A satellite antenna of about 0.1 kg stands on four posts over a drone's arm, and this piece seats two of them on the arm's round neck, 32 mm across and straight for 35 mm. With the arm's axis as datum, the posts stand 19.5 mm to either side; their 8 mm shoulders press down at a height of 19 mm, and their 6.5 mm stems carry on below the axis, where screws draw a separate jaw up against the neck. It must hold through vibration, rain and 3 g landings (3 N at the antenna, about 100 mm up), and 80 are needed a year.

With a load of 3 N the clamp needs grip and a true seat more than strength. Nylon powder printing gives both at 80 a year without a tool, and the plastic doesn't scratch the neck's finish.

The saddle is a bar 49 mm long and 10 mm wide with round ends, well within the neck's 35 mm. Its top lies at 19 mm, where the shoulders press, and a 32 mm seat is cut into it from below, leaving 3 mm over the neck's crown.

The underside stops 10 mm above the arm's axis. Saddle and jaw therefore never meet, and all of the screws' pull goes into gripping the neck. The stems pass through 6.8 mm holes, a loose fit that lets two posts go in together. The round ends follow these holes and leave 1.6 mm of wall.

The model, in build123d:

```python
"""Inner antenna saddle. It sits on the arm's round neck; the arm's axis is X."""

from build123d import *

FERRULE_NECK_D = 32
ANTENNA_POST_Y = 19.5
ANTENNA_STEM_D = 6.5
ANTENNA_CLAMP_T, ANTENNA_CLAMP_W, ANTENNA_CLAMP_IN, ANTENNA_CLAMP_OUT = 10, 49, 10, 19
CUT = Mode.SUBTRACT
ALONG_X = Rot(0, 90, 0)
hole = ANTENNA_STEM_D + 0.3
seat = FERRULE_NECK_D

with BuildPart() as clamp:
    with BuildSketch(Plane.XY.offset(ANTENNA_CLAMP_IN)):
        SlotOverall(ANTENNA_CLAMP_W, ANTENNA_CLAMP_T, rotation=90)
        with Locations((0, ANTENNA_POST_Y), (0, -ANTENNA_POST_Y)):
            Circle(hole / 2, mode=CUT)
    extrude(amount=ANTENNA_CLAMP_OUT - ANTENNA_CLAMP_IN)
    with Locations(ALONG_X):
        Cylinder(seat / 2, 2 * ANTENNA_CLAMP_T, mode=CUT)

result = clamp.part
```
